Carrier for the electronics in a sealed tube of 132 mm bore; it also takes their heat to the end cap.

- Axes: x to port from the tube's axis, y aft from the robot's middle. The top face lies 2.5 mm under the axis.
- Two metal pillars, 20 wide, at x ±20.5 lie on top from y 108 aft. Their M3 threads are at y 116 and 131.
- Speed controllers at (±27, 84): M3 on a 30.5 square.
- Power board at (0, 28): M3 at ±46, ±26.
- Computer at (−20, −38): M2.5 at ±24.5, ±29. Modem at (32, −48): M3 at ±11.5, ±26.5.
- Camera mount: M3 at (±11.75, −99.25).
- Battery hangs below from M3-sized screws at (±53, ±94). Its leads come up at the port edge, y −34 to 8.
- Heat: 30 W, mostly from the power board.
- Dry air; slides out for service.
- 60 a year.

Heat sets the thickness. Over the 82 mm from the power board's middle to the aft edge, 30 W through 116 × 4 mm of 6061 drops 30 × 0.082 / (167 × 0.000464) = 32 K. A 2 mm sheet would drop twice that.

The tray is a flat laser-cut plate, tumbled and left bare, because it stays dry and bare metal conducts best into the pillars. Two ears, as wide as the pillars, run aft under them for 28 mm.

At 116 mm wide it clears the bore by nearly 8 mm at each edge. A notch 7 mm deep in the port edge lets the battery's leads up.

Twenty-two holes of 4.2 mm take pressed-in nuts and standoffs, so every board is screwed down from above. Eight holes of 3.4 mm serve the pillars and the battery.

The part in OpenSCAD (millimetres):

```openscad
// Tray. Takes the heat of the power board and the speed controllers; its two ears lie under the pillars, on heat paste. z = 0 is the underside, 6.5 under the tube's axis.

$fn = 96;

SIDES = [1, -1];
CORNERS = [[1, -1], [-1, -1], [1, 1], [-1, 1]];  // bow port, bow starboard, stern port, stern starboard
CLEAR_3 = 3.4;  // clearance hole
PILLAR_X = 20.5;
PILLAR_W = 20;
TRAY_T = 4;
TRAY_X = 58;
TRAY_FRONT = -108;
TRAY_END = 110;
EAR_END = 138;
EAR_SCREW_Y = [116, 131];
BATTERY_NOTCH = [51, -34, 8];  // x, and from y to y
SADDLE_SCREWS = [for (c = CORNERS) [c.x * 53, c.y * 94]];
STANDOFF_D = 4.2;
ESC_AT = [27, 84];
ESC_PITCH = 30.5;
ESC_HOLES = [for (c = CORNERS) c * ESC_PITCH / 2];
POWER_AT = [0, 28];
POWER_HOLES = [for (c = CORNERS) [c.x * 46, c.y * 26]];
STACK_AT = [-20, -38];
STACK_HOLES = [for (c = CORNERS) [c.x * 24.5, c.y * 29]];
MODEM_AT = [32, -48];
MODEM_HOLES = [for (c = CORNERS) [c.x * 11.5, c.y * 26.5]];
MOUNT_SCREWS = [for (s = SIDES) [s * (ESC_AT.x - ESC_PITCH / 2), -ESC_AT.y - ESC_PITCH / 2]];

function xy(p) = [p[0], p[1]];
function unit(v) = v / norm(v);

// The arc of radius p[2] that rounds the right-angled corner p between its neighbours a and b.
function corner_arc(a, p, b) =
    let (r = p[2], u = unit(xy(a) - xy(p)), v = unit(xy(b) - xy(p)), steps = $fn / 4)
    [for (i = [0:steps]) let (t = 90 * i / steps)
        xy(p) + r * (u * (1 - sin(t)) + v * (1 - cos(t)))];

// A face through points [x, y, corner radius], all corners square.
module outline(points) {
    n = len(points);
    polygon([for (i = [0:n - 1])
        each corner_arc(points[(i + n - 1) % n], points[i], points[(i + 1) % n])]);
}

function both_x(points) =
    concat(points, [for (i = [len(points) - 1:-1:0]) [-points[i][0], points[i][1], points[i][2]]]);

function spread(centre, offsets) = [for (o = offsets) centre + o];

ESC_SCREWS = [for (s = SIDES) each spread([s * ESC_AT.x, ESC_AT.y], ESC_HOLES)];
EAR_SCREWS = [for (s = SIDES, y = EAR_SCREW_Y) [s * PILLAR_X, y]];
POWER_POSTS = spread(POWER_AT, POWER_HOLES);
STACK_POSTS = spread(STACK_AT, STACK_HOLES);
MODEM_POSTS = spread(MODEM_AT, MODEM_HOLES);

module holes(points, d) {
    for (p = points)
        translate(p)
            circle(d = d);
}

module tray_plan() {
    x = BATTERY_NOTCH[0];
    y0 = BATTERY_NOTCH[1];
    y1 = BATTERY_NOTCH[2];
    inner = PILLAR_X - PILLAR_W / 2;
    outer = PILLAR_X + PILLAR_W / 2;
    stern = both_x([
        [TRAY_X, TRAY_END, 4],
        [outer, TRAY_END, 3],
        [outer, EAR_END, 3],
        [inner, EAR_END, 3],
        [inner, TRAY_END, 3]
    ]);
    difference() {
        outline([
            [TRAY_X, TRAY_FRONT, 4],
            [TRAY_X, y0, 2],
            [x, y0, 2],
            [x, y1, 2],
            [TRAY_X, y1, 2],
            each stern,
            [-TRAY_X, TRAY_FRONT, 4]
        ]);
        holes(concat(SADDLE_SCREWS, EAR_SCREWS), CLEAR_3);
        holes(concat(ESC_SCREWS, MOUNT_SCREWS, POWER_POSTS, STACK_POSTS, MODEM_POSTS), STANDOFF_D);
    }
}

module tray() {
    linear_extrude(TRAY_T)
        tray_plan();
}

tray();
```
